- This part carries the foot of an operator's mast at the front end of a mobile robot's steel frame.
- Datum: the mast's centre, on the plane where its foot stands.
- The foot is 156 mm wide and reaches from 46 mm behind the datum to 40 mm ahead. Six M8 screws come down through it at x = -44, 0 and 44, y = ±13.
- Two cable passages of 20 mm come down at x = ±22, y = 0.
- Below stand two upright ribs, 3 mm thick, at x = ±132.5, from y = -70 to 30. A cross wall's front face is at y = -70.
- The front cover's inside is at y = 40.8.
- Worst load: 300 N pulled backward on the mast, 691 mm above the datum.
- There is no reach for a spanner underneath once the frame is welded.
- 300 a year.

The pull makes 300 × 0.691 = 207 N m at the foot. The foot tips about its rear edge, 59 mm behind the front screws. If those three took it all, each would pull 207/0.059/3 = 1.2 kN.

No spanner reaches below, so the threads must be in the shelf itself. That asks for 8 mm plate: one diameter of thread for M8. I choose S235, laser-cut, tapped, and welded to the ribs and the cross wall.

The plate is 276 mm wide, which covers both ribs with 4 mm to spare outside them for the weld. It runs from the wall to y = 38, 8 mm past the ribs, and so supports nearly the whole foot while staying behind the cover. The two 20 mm cable holes leave over 11 mm of plate to the nearest thread.

I estimate about 100 MPa in the shelf under the full pull; that remains to be tested.

The part in build123d (millimetres):

```python
"""Mast shelf. z = 0 is its underside; the foot stands on the top face, at z = 8."""

from build123d import *

BULKHEAD_T = 2
BULKHEAD_Y = 286
SHELF_T = 8
SHELF_W = 276
SHELF_END = 396
MAST_Y = 330
MAST_D = 56
MAST_MID = MAST_Y + MAST_D / 2
FOOT_CABLE = (22, 20)
FOOT_BOLTS = [(x, y) for x in (-44, 0, 44) for y in (-13, 13)]
LOW = (Align.CENTER, Align.CENTER, Align.MIN)
CUT = Mode.SUBTRACT
Z = Vector(0, 0, 1)
SIDES = (-1, 1)


def block(xs, ys, zs, mode=Mode.ADD):
    with Locations((min(xs), min(ys), min(zs))):
        Box(*(abs(b - a) for a, b in (xs, ys, zs)), align=Align.MIN, mode=mode)


def holes(points, way, d, depth, mode=CUT):
    with Locations(*[Plane(origin=p, z_dir=way).location for p in points]):
        Cylinder(d / 2, depth, align=LOW, mode=mode)


with BuildPart() as shelf:
    block((-SHELF_W / 2, SHELF_W / 2), (BULKHEAD_Y + BULKHEAD_T - MAST_MID, SHELF_END - MAST_MID), (0, SHELF_T))
    holes([(x, y, 0) for x, y in FOOT_BOLTS], Z, 8, SHELF_T)
    holes([(side * FOOT_CABLE[0], 0, 0) for side in SIDES], Z, FOOT_CABLE[1], SHELF_T)

result = shelf.part
```
